At every strut end of a robot that is dropped from the air, five loops of 1.2 mm nylon cord must be anchored under a soft bumper. The datum is the face of an M5 nut, 8 mm across flats, that clamps this part from the strut's side. The M5 × 25 bolt runs through it and the bumper; with 4.7 mm of nut and at least 8 mm of free thread beyond, at most 12.3 mm remain under its 11.8 mm head, which must not crush the bumper. The loops leave at 0°, ±68° and ±147° about the bolt and slope back along the strut, each pulling 20 to 26 N at rest and up to about 100 N in a landing. The bumper, 37 mm wide, then passes on 1.1 kN, spread over this part's outer face. Expect rain and grit; the yearly need is 2,400.

Five loops on one bolt suggest a spool. Stacked at 1.25 mm, they need 6.25 mm, so the 7.5 mm hub is 6.3 mm high. They run out over a 20 mm lower flange, 1.8 mm thick, whose edge is fully rounded to spare the cord.

An upper flange of 18 mm shuts the loops in and seats the bumper. It is 1.5 mm thick, and its root at the hub is the weak section: 1,100 N at a mean lever of 3 mm, over a 23.6 mm circumference, gives about 370 MPa. 6061 would yield; 7075-T6 stands about 500 MPa.

A 7 mm neck, 2.2 mm high, carries the bolt's head, so the clamping force goes through metal. In all the part takes 11.8 mm of the bolt.

It is turned from bar, then tumbled smooth for the cords and anodised against the weather.

The model, in build123d:

```python
"""Cord washer. A spool: the loops lie round its hub and run over the round rim of its lower flange, whose top is z = 0."""

from build123d import *

EDGE = 0.3
WASHER_D, WASHER_T = 20, 1.8
HUB_D, HUB_H, HUB_BORE = 7.5, 6.3, 5.3  # all five loops of a node lie round this hub, one above the other
SEAT_D, SEAT_T = 18, 1.5  # a second flange shuts the loops in, and is the cap's seat
NECK_D, NECK_H = 7, 2.2  # takes the bolt's force off the soft cap
SEAT_Z = HUB_H + SEAT_T
HEAD_Z = SEAT_Z + NECK_H

rim = (WASHER_D - WASHER_T) / 2
with BuildPart() as p:
    with BuildSketch(Plane.XZ):
        with BuildLine():
            Polyline((rim, 0), (HUB_D / 2, 0), (HUB_D / 2, HUB_H), (SEAT_D / 2, HUB_H), (SEAT_D / 2, SEAT_Z - EDGE), (SEAT_D / 2 - EDGE, SEAT_Z), (NECK_D / 2, SEAT_Z),
                     (NECK_D / 2, HEAD_Z - EDGE), (NECK_D / 2 - EDGE, HEAD_Z), (HUB_BORE / 2, HEAD_Z), (HUB_BORE / 2, -WASHER_T), (rim, -WASHER_T))
            ThreePointArc((rim, -WASHER_T), (WASHER_D / 2, -WASHER_T / 2), (rim, 0))
        make_face()
    revolve(axis=Axis.Z)

result = p.part
```
